Two AA cells, each up to 14.5 mm across and 50.5 long, ride side by side and head to tail on a toy car, with axes 15.4 mm apart. The tray for them sticks to two 30 × 20 mm foam pads; from its middle, a post stands 16.4 mm away on one side. On each cell's axis a 2.5 mm eyelet goes through each end wall. Contacts take 0.8 mm at a cell's plus end and 0.9 mm plus a spring, at least 2.5 mm long, at its minus end. One end also carries a switch lever on an eyelet: shut, its 3 mm blade lies level toward the other eyelet; open, its 4 mm handle lies level the other way. Both positions need a stop. Two 1.3 mm leads leave at the other end. Cells go in by hand, stay in upside down, and push sideways with 5 N in a crash. The run is 50,000 a year.

ABS is stiff enough for thin walls and springy enough for snap lips, and one moulding holds everything. Inside it is 54.8 mm long: the longest cell and both contacts leave 2.6 mm for the spring. At 32.4 mm wide it clears the post by 0.2 mm.

Four lips reach over the cells, and a fin at each end stands between them. Lip to fin is 13.3 mm, so a 14.5 mm cell must spring the lip aside to go in or out, and has no side play once in. The space under each lip is open through the floor, so the mould needs slides only at the two ends, for the eyelet seats.

The switch stops come free. The side wall ends 2 mm below the eyelets' height, where the level handle rests. The fin at that end is cut away 1.5 mm below it, where the level blade rests. A notch in the other end lets the leads out, and the floor shows which way each cell lies.

CAD program (FreeCAD, mm):

```python
"""Holder. The leads leave at -Y, the switch is at +Y."""

import math
import FreeCAD as App
import Part
from FreeCAD import Vector

LEAST_DRAFT = 0.5  # degrees, ribs and pockets
ROOT_R = 0.4  # inside corners of mouldings
EJECTOR_MARK = 0.1
HOLDER_W = 32.4
HOLDER_L = 58
HOLDER_H = 14.5
HOLDER_R = 3
HOLDER_FLOOR, END_T, SIDE_T = 1.1, 1.6, 1.15
CELL_X = 7.7
CELL_Z = 8.35
BAY_R = 7.3
END_IN = HOLDER_L / 2 - END_T
LIP_X, LIP_TOP, LIP_FROM, LIP_TO = 13.8, 13.4, 8, 24.4  # 13.3 from lip to fin
RECESS_D, RECESS = 8, 0.6
END_SLIT_W, END_SLIT_H, END_SLIT_Z = 1, 7.5, 6.2
HOLDER_EJECTOR_D, HOLDER_EJECTOR_Y, FLOOR_WINDOW_L, FLOOR_WINDOW_W = 7, 20.5, 19, 1.8
NOTCH_W, NOTCH_H, FIN_T, FIN_L, FIN_H = 4.4, 3.6, 1.1, 7, 13.5
MARK_X, MARK_L, MARK_W, MARK_PIP, MARK_LINE, SIGN_Y, SIGN_D = 9.7, 14, 4.8, 2.5, 0.4, 11.5, 4  # which way each cell lies
FLOOR_HOLE, FLOOR_HOLES, FLOOR_SLOT_Y, FLOOR_SLOT_L = 3, (-16, -7.5, 0, 7.5), 16, 5
EYELET_HOLE = 2.6
CONTACT_T = 0.4
WASHER_D = 6
WASHER_T = 0.5
SPRING_SEAT = CONTACT_T + WASHER_T  # from the end wall: lever and wave washer at one end, pad and lead at the other
HANDLE_W = 4
BLADE_W = 3
SIDE_LOW = CELL_Z - HANDLE_W / 2  # the open handle lies on the side wall
LOW_FIN_H, BLADE_GAP = CELL_Z - BLADE_W / 2, 1.5  # the shut blade lies in a gap between the end wall and its fin
SIDES = (-1, 1)


def prism(points, along, radius=0, z=0):
    """A polygon extruded along a vector, with its corners at height z rounded."""
    solid = Part.Face(Part.makePolygon(points + points[:1])).extrude(along)
    if radius:
        corners = [e for e in solid.Edges if abs(e.CenterOfMass.z - z) < 1e-6
                   and (e.Vertexes[1].Point - e.Vertexes[0].Point).cross(along).Length < 1e-6]
        solid = solid.makeFillet(radius, corners)
    return solid


def arc(centre, start, end):
    """The short arc about a centre."""
    middle = (start + end) * 0.5 - centre
    middle.normalize()
    return Part.Arc(start, centre + middle * (start - centre).Length, end).toShape()


def block(w, l, h, x=0, y=0, z=0):
    """A box centred on x and y, standing on z."""
    return Part.makeBox(w, l, h, Vector(x - w / 2, y - l / 2, z))


def drafted_block(w, l, h, x, y, z):
    """A block whose four sides lean in by the least draft."""
    lean = h * math.tan(math.radians(LEAST_DRAFT))
    solid = Part.makeWedge(-w / 2, 0, -l / 2, lean - l / 2, lean - w / 2,
                           w / 2, h, l / 2, l / 2 - lean, w / 2 - lean)
    solid.rotate(Vector(0, 0, 0), Vector(1, 0, 0), 90)
    solid.translate(Vector(x, y, z))
    return solid


def both_ends(solid):
    return [solid, solid.mirror(Vector(0, 0, 0), Vector(0, 1, 0))]


def four_corners(solid):
    return both_ends(solid) + both_ends(solid.mirror(Vector(0, 0, 0), Vector(1, 0, 0)))


def lip_cores():
    """The rooms under the holder's four lips, open through the floor so that the mould needs no more slides."""
    wall, lip_z = HOLDER_W / 2 - SIDE_T, CELL_Z + math.sqrt(BAY_R**2 - (LIP_X - CELL_X) ** 2)
    points = [Vector(x, LIP_FROM, z) for x, z in (
        (LIP_X, lip_z), (LIP_X - 0.6, lip_z), (LIP_X - 1.3, 0), (wall + 0.05, 0), (CELL_X + BAY_R, CELL_Z))]
    bay = arc(Vector(CELL_X, LIP_FROM, CELL_Z), points[-1], points[0])
    core = Part.Face(Part.Wire(Part.makePolygon(points).Edges + [bay]))
    return four_corners(core.extrude(Vector(0, LIP_TO - LIP_FROM, 0)))


def lead_way():
    """The notch for the leads, and the window in the floor behind it."""
    notch = Part.makeBox(NOTCH_W, END_T + FLOOR_WINDOW_W, NOTCH_H, Vector(-NOTCH_W / 2, -HOLDER_L / 2, 0))
    window = Part.makeBox(FLOOR_WINDOW_L, FLOOR_WINDOW_W, HOLDER_FLOOR, Vector(-FLOOR_WINDOW_L / 2, -END_IN, 0))
    return notch.fuse(window)


def mark_outline(grow):
    """The filled shape of a cell and the discs of its two signs."""
    cell = block(MARK_W + grow, MARK_L + grow, EJECTOR_MARK, y=-MARK_PIP / 2)
    pip = block(MARK_PIP + grow, MARK_L + MARK_PIP + grow, EJECTOR_MARK)
    discs = [Part.makeCylinder((SIGN_D + grow) / 2, EJECTOR_MARK, Vector(0, s * SIGN_Y, 0)) for s in SIDES]
    return cell.fuse([pip] + discs).removeSplitter()


def cell_mark():
    """The outline of a cell with its two signs, plus toward +Y."""
    signs = [block(MARK_LINE, SIGN_D / 2, EJECTOR_MARK, y=s * SIGN_Y) for s in SIDES]
    signs.append(block(SIGN_D / 2, MARK_LINE, EJECTOR_MARK, y=SIGN_Y))
    return mark_outline(0).cut(mark_outline(-2 * MARK_LINE)).fuse(signs).removeSplitter()


out, wall, slope = HOLDER_W / 2, CELL_X + BAY_R, math.tan(math.radians(LEAST_DRAFT)) * 1.05
lip_z = CELL_Z + math.sqrt(BAY_R**2 - (LIP_X - CELL_X) ** 2)

# floor and low side walls
trough = prism([Vector(x, -HOLDER_L / 2, z) for x, z in (
    (-out, 0), (out, 0), (out - slope * SIDE_LOW, SIDE_LOW), (wall, SIDE_LOW), (wall - slope * SIDE_LOW, HOLDER_FLOOR),
    (slope * SIDE_LOW - wall, HOLDER_FLOOR), (-wall, SIDE_LOW), (slope * SIDE_LOW - out, SIDE_LOW))],
    Vector(0, HOLDER_L, 0), ROOT_R, HOLDER_FLOOR)

# end walls
end = prism([Vector(x, -HOLDER_L / 2, z) for x, z in (
    (-out, 0), (out, 0), (out - slope * HOLDER_H, HOLDER_H), (slope * HOLDER_H - out, HOLDER_H))],
    Vector(0, 2 * END_T, 0), HOLDER_R, HOLDER_H)
end = end.common(prism([Vector(-HOLDER_W, y, z) for y, z in (
    (-HOLDER_L, 0), (slope * CELL_Z - END_IN, 0), (-END_IN - slope * (HOLDER_H - CELL_Z), HOLDER_H), (-HOLDER_L, HOLDER_H))],
    Vector(2 * HOLDER_W, 0, 0)))

# four lips that snap over the cells
points = [Vector(x, LIP_FROM, z) for x, z in (
    (out - slope * CELL_Z, CELL_Z), (out - slope * SIDE_LOW, SIDE_LOW), (LIP_X, SIDE_LOW),
    (LIP_X, lip_z), (LIP_X + 0.3, LIP_TOP), (LIP_X + 0.9, LIP_TOP))]
chord, inward = points[-1] - points[0], Vector(-1, 0, -slope)  # the arc runs on from the side wall's slope
centre = points[0] + inward * (chord.dot(chord) / (2 * chord.dot(inward)))
lip = Part.Face(Part.Wire(Part.makePolygon(points).Edges + [arc(centre, points[-1], points[0])]))
lip = lip.extrude(Vector(0, LIP_TO - LIP_FROM, 0))
side = prism([Vector(0, y, z) for y, z in (
    (LIP_FROM, SIDE_LOW), (LIP_TO, SIDE_LOW), (LIP_TO - 0.3, LIP_TOP + 0.1), (LIP_FROM + 0.6, LIP_TOP + 0.1))],
    Vector(HOLDER_W, 0, 0), 1, LIP_TOP + 0.1)
lip = lip.common(side)

holder = trough.fuse(both_ends(end) + four_corners(lip)).removeSplitter()
holder = holder.cut(lip_cores())

# fins between the cells, which keep them under the lips
fins = [drafted_block(FIN_T, FIN_L, FIN_H - HOLDER_FLOOR, 0, s * (END_IN + 0.5 - FIN_L / 2), HOLDER_FLOOR) for s in SIDES]
holder = holder.fuse(fins).removeSplitter()
holder = holder.cut(prism([Vector(-FIN_T, y, z) for y, z in (
    (END_IN - BLADE_GAP, LOW_FIN_H), (END_IN + slope * (LOW_FIN_H - CELL_Z), LOW_FIN_H),
    (END_IN + slope * (HOLDER_H - CELL_Z), HOLDER_H), (END_IN - BLADE_GAP - 0.3, HOLDER_H))],
    Vector(2 * FIN_T, 0, 0)))

# pad under the lead end's spring, as high as the washer under the other
pad = drafted_block(WASHER_D, 2 * (WASHER_T + slope * (CELL_Z - HOLDER_FLOOR)), CELL_Z + WASHER_D / 2 - HOLDER_FLOOR,
                    CELL_X, -END_IN, HOLDER_FLOOR)
holder = holder.fuse(pad).removeSplitter()
holder = holder.cut(lead_way())

# holes and slot in the floor
holes = [Part.makeCylinder(FLOOR_HOLE / 2, HOLDER_FLOOR, Vector(0, y, 0)) for y in FLOOR_HOLES]
r, low, high = FLOOR_HOLE / 2, FLOOR_SLOT_Y - (FLOOR_SLOT_L - FLOOR_HOLE) / 2, FLOOR_SLOT_Y + (FLOOR_SLOT_L - FLOOR_HOLE) / 2
slot = Part.Wire([
    Part.LineSegment(Vector(r, low, 0), Vector(r, high, 0)).toShape(),
    Part.Arc(Vector(r, high, 0), Vector(0, high + r, 0), Vector(-r, high, 0)).toShape(),
    Part.LineSegment(Vector(-r, high, 0), Vector(-r, low, 0)).toShape(),
    Part.Arc(Vector(-r, low, 0), Vector(0, low - r, 0), Vector(r, low, 0)).toShape(),
])
holes.append(Part.Face(slot).extrude(Vector(0, 0, HOLDER_FLOOR)))
holder = holder.cut(holes)

# ejector and cell marks
marks = [Part.makeCylinder(HOLDER_EJECTOR_D / 2, EJECTOR_MARK,
                           Vector(s * CELL_X, s * HOLDER_EJECTOR_Y, HOLDER_FLOOR - EJECTOR_MARK)) for s in SIDES]
mark = cell_mark().translated(Vector(MARK_X, 0, HOLDER_FLOOR - EJECTOR_MARK))
marks += [mark, mark.rotated(Vector(0, 0, 0), Vector(0, 0, 1), 180)]
holder = holder.cut(marks)

# cores the wall behind the fin
holder = holder.cut(block(END_SLIT_W, 2 * RECESS, END_SLIT_H, 0, HOLDER_L / 2, END_SLIT_Z - END_SLIT_H / 2))

# eyelet seats
seats = []
for a in SIDES:
    for b in SIDES:
        place, inward = Vector(a * CELL_X, b * HOLDER_L / 2, CELL_Z), Vector(0, -b, 0)
        seats.append(Part.makeCylinder(EYELET_HOLE / 2, END_T + SPRING_SEAT, place, inward))
        seats.append(Part.makeCylinder(RECESS_D / 2, RECESS, place, inward))
holder = holder.cut(seats)

result = holder.removeSplitter()
Part.show(result)
```
